- Number: 600 a year, two per rehabilitation trainer.
- It lines the upright wall of a foot shell, so that a weak or numb foot doesn't rub on metal.
- Datum: pedal axis, x toward the heel; heights from the sole's underside.
- The wall's inner face is 64.1 mm from the centre line on both sides, and rounds the heel about x = 71.
- The wall's upper edge is 15 mm high at its front end, x = −103. It rises to 66 mm near x = −11 and falls to 58 mm from about x = 30 round the heel.
- The floor's own padding reaches 6 mm high. On the side toward the crank it has a notch from x = 28 to 82. The instep strap, 50 mm wide and 2 mm thick, comes up through it and along the lining's inner face.
- Shoes up to 110 mm wide must fit between the two sides.
- Sweat, cleaning agents, daily use.

Soft, wipeable and following a curved wall: that asks for closed-cell foam, which takes up no sweat. A flat strip is cut on a steel-rule die and formed warm round the heel. The die is cheap, and no mould is needed for the curve.

- **Thickness:** 3 mm. It leaves 122 mm between the sides, and 120 mm at the strap, 10 mm more than the widest shoe.
- **Length:** one strip runs from one front end round the heel to the other, about 549 mm along its outer face. So there is no seam behind the heel, where a foot presses longest.
- **Lower edge:** 6 mm up, on top of the floor's padding, so the corner is closed, except at the strap's notch. There the strap hangs in front of the lowest 6 mm of metal, and covers all but 2 mm at each end of the notch.
- **Upper edge:** it follows the wall's own line, with 50 mm radii at the crest, and lines the metal up to its rim.

Adhesive over the whole outer face holds it without a fastener near the foot.

The part in CadQuery (millimetres):

```python
"""Wall pad."""

import cadquery as cq

SHEET_T = 1.9
PLATE_T = 3.04
SHELL_R = 66
HEEL_X = 71
TOE_X = -121
TOE_CUT = 18
WALL_TOP = ((TOE_X + TOE_CUT, 15), (-20, 70), (26, 58))
WALL_CREST_R, SOLE_T, SOLE_PAD_T, WALL_PAD_T = 50, PLATE_T, 3, 3

SOLE_R = SHELL_R - SHEET_T
PAD_FOOT = SOLE_T + SOLE_PAD_T


def wall_side(foot, end, half_width):
    """A shell wall seen from the side, from the toe to x = end."""
    return (
        cq.Workplane("XZ", origin=(0, half_width, 0))
        .polyline([(WALL_TOP[0][0], foot), (end, foot), (end, WALL_TOP[-1][1]), *WALL_TOP[::-1]])
        .close()
        .extrude(2 * half_width)
        .edges("|Y")
        .filter(lambda e: any(abs(e.Center().x - x) < 0.01 for x, _ in WALL_TOP[1:]))
        .fillet(WALL_CREST_R)
    )


r = SOLE_R
thickness = WALL_PAD_T
foot = PAD_FOOT
toe = WALL_TOP[0][0]
inner_r = r - thickness

result = (
    cq.Workplane("XY")
    .moveTo(toe, r)
    .lineTo(HEEL_X, r)
    .threePointArc((HEEL_X + r, 0), (HEEL_X, -r))
    .lineTo(toe, -r)
    .lineTo(toe, -inner_r)
    .lineTo(HEEL_X, -inner_r)
    .threePointArc((HEEL_X + inner_r, 0), (HEEL_X, inner_r))
    .lineTo(toe, inner_r)
    .close()
    .extrude(2 * WALL_TOP[1][1])
    .intersect(wall_side(foot, HEEL_X + 2 * r, 2 * r))
)
```
